We need an arch that shields a quadcopter's circuit boards and serves as its handle. Ten a year, indoor use.

Datum: the vehicle's axis at the arms' upper face, x along the arch, z up. The arch stands on a plate whose top is at z = 0.8, with M2.5 screws at (52, 6) and (-52, -6). Other screw heads, 4.7 mm across, sit at (44, -6), (52, -6), (-44, 6) and (-52, 6).

The boards are 53 mm square and, with their parts, reach z = 28. Rotors sweep everything beyond 70 mm from the axis.

A second arch of 1.5 mm sheet crosses at right angles on the axis. Its crown fills z = 30.5 to 36, with a slot 1.8 mm wide, open at the top, down to 33.1. Both crowns must finish level. A saddle with 1.7 mm slots then sits on them.

Load: lifting by the crown, 12 N.

The saddle's 1.7 mm slots suit 1.5 mm sheet. I laser-cut the arch from 5052-H32, which bends to a 1.5 mm inside radius without cracking.

The crown runs from 30.5 to 36 mm, level with its neighbour. Its slot must open downward, so that this arch drops over the other. It is 1.8 mm wide and reaches 33.4 mm, which leaves 0.3 mm of play between the slot ends and 2.6 mm of metal above. If this arch alone took 12 N over its 78 mm span, the moment would be 234 N mm. The section there is 1.5 × 2.6² / 6 = 1.7 mm³, so the stress is about 140 MPa, below yield.

The two feet bend to opposite sides, each toward its own screw and away from the other heads. They narrow toward their edges. Three square windows on each side lighten the web. The round hole near each foot comes within 2 mm of the bend, so it is drilled after bending.

CAD program (build123d, mm):

```python
"""Guard Y."""

from build123d import *

ARM_W = 20
ARM_SCREW_RS, ARM_SCREW_Y = (44, 52), 6
M25_CLEAR = 2.7
PLATE_T = 0.8
FRAME_T, BEND_R, SLOT_PLAY = 1.5, 1.5, 0.3
SLOT_W, BEND_H, FLANGE_FROM = FRAME_T + SLOT_PLAY, BEND_R + FRAME_T, BEND_R + FRAME_T / 2
CROWN, CROWN_DEPTH, CROWN_R = 36, 5.5, 32
GUARD_ROOT, GUARD_TIP = (39, 62), (47, 57)
GUARD_LOW, GUARD_SLOT_HS = PLATE_T + BEND_H, (CROWN, CROWN - CROWN_DEPTH)
GUARD_WINDOWS = ((47, 12.5, 5.5), (41.5, 20.5, 3.5), (36, 26.5, 2.5))  # radius, height, side
GUARD_EYE_R, GUARD_EYE_H, GUARD_EYE_D = 53, 7, 2.7  # the lowest window is drilled after bending


def flange_outline(root, tip, reach=ARM_W / 2):
    """The flat of a flange, which narrows from the radii root at its bend to the radii tip at its edge."""
    with BuildSketch() as outline:
        Polygon((root[0], FLANGE_FROM), (root[1], FLANGE_FROM), (tip[1], reach), (tip[0], reach), align=None)
        fillet(outline.vertices().group_by(Axis.Y)[-1], 2)
    return outline.sketch


def bent_flange(root, tip, screw_rs, screw_y=ARM_SCREW_Y, hole_d=M25_CLEAR, reach=ARM_W / 2):
    """Lies on z = 0 toward +y, and bends up into a web in the XZ plane."""
    flat = flange_outline(root, tip, reach)
    with BuildPart() as flange:
        extrude(flat, amount=FRAME_T)
        with BuildSketch(Plane.YZ.offset(root[0])):
            with Locations((FLANGE_FROM, BEND_H)):
                Circle(BEND_H)
                Circle(BEND_R, mode=Mode.SUBTRACT)
                Rectangle(BEND_H, BEND_H, align=(Align.MAX, Align.MAX), mode=Mode.INTERSECT)
        extrude(amount=root[1] - root[0])
        with Locations(*[(r, screw_y, FRAME_T) for r in screw_rs]):
            Hole(hole_d / 2, FRAME_T)
    return flange.part


def guard_outline(slot_h):
    """The web of an arch over the boards (radius, height). Its halving slot opens at slot_h."""
    inner, outer = GUARD_ROOT
    with BuildSketch() as outline:
        Polygon((0, CROWN), (0, CROWN - CROWN_DEPTH), (inner, CROWN - CROWN_DEPTH), (inner, GUARD_LOW), (outer, GUARD_LOW), (CROWN_R, CROWN), align=None)
        for corner, radius in (((inner, CROWN - CROWN_DEPTH), 18), ((CROWN_R, CROWN), 16)):
            fillet(outline.vertices().sort_by_distance((*corner, 0))[0], radius)
        for radius, height, side in GUARD_WINDOWS:
            with Locations((radius, height)):
                RectangleRounded(side, side, 1, rotation=45, mode=Mode.SUBTRACT)
        mirror(about=Plane.YZ)
        with Locations((0, slot_h)):
            Rectangle(SLOT_W, CROWN_DEPTH + SLOT_PLAY, mode=Mode.SUBTRACT)
    return outline.sketch


slot_h = GUARD_SLOT_HS[1]

web, foot = Plane.XZ * guard_outline(slot_h), bent_flange(GUARD_ROOT, GUARD_TIP, ARM_SCREW_RS[1:])
with BuildPart() as guard:
    extrude(web, amount=FRAME_T / 2, both=True)
    with PolarLocations(0, 2):
        with Locations((0, 0, PLATE_T)):
            add(foot)
        with Locations((GUARD_EYE_R, 0, GUARD_EYE_H)):
            Cylinder(GUARD_EYE_D / 2, FRAME_T, rotation=(90, 0, 0), mode=Mode.SUBTRACT)

result = guard.part
```
